At each end of a floor robot's squeegee a plastic roller fends off walls and door frames. Design what the roller turns on and is held down by.

Heights are from the flat top of the squeegee beam. A nylon washer, 1.8 mm thick with a 12.2 mm hole, lies on the beam. The roller is 79 mm across and runs from 2 to 22 mm; its hub has a 12.1 mm bore and ends at 15 mm, and above that is a recess at least 68 mm wide. An M6 × 30 button-head screw goes down the middle into a thread in the beam and needs about 9 mm of it. The roller must spin freely when the screw is tight.

The robot's full push against a door frame gives 533 N sideways at 12 mm. Always wet. Two on each robot: 3,000 a year.

If the screw clamped the roller, it could not turn, so the sleeve takes the clamping and the roller runs round it. Stainless steel 303 turns cleanly from bar and stands the wet.

The stem is 12 mm for the 12.1 mm bore. Its cap begins at 15.3 mm. Washer and hub together take 1.8 + 13 = 14.8 mm, so the roller keeps 0.5 mm of end play however tight the screw is.

The cap is 30 mm wide, which holds the hub down and sits inside the recess. Its top slopes in to 22 mm, under the screw head. At 21 mm total height, the M6 × 30 screw reaches 9 mm into the beam. The bore is 6.5 mm.

The push of 533 N at 12 mm is 6.4 N m. On the hollow stem's 155 mm³ that makes 41 MPa.

The part in OpenSCAD (millimetres):

```openscad
// Roller sleeve.

$fn = 96;

SLEEVE_OUT = [[11, 0], [12, 0.5], [12, 15.3], [30, 15.3], [30, 18], [22, 21]];
SLEEVE_BORE = 6.5;
SLEEVE_TOP = SLEEVE_OUT[len(SLEEVE_OUT) - 1][1];

// A body of revolution about z through corners [diameter, z].
module turned(corners) {
    rotate_extrude()
        polygon([for (c = corners) [c[0] / 2, c[1]]]);
}

module sleeve() {
    turned(concat([[SLEEVE_BORE, 0]], SLEEVE_OUT, [[SLEEVE_BORE, SLEEVE_TOP]]));
}

sleeve();
```
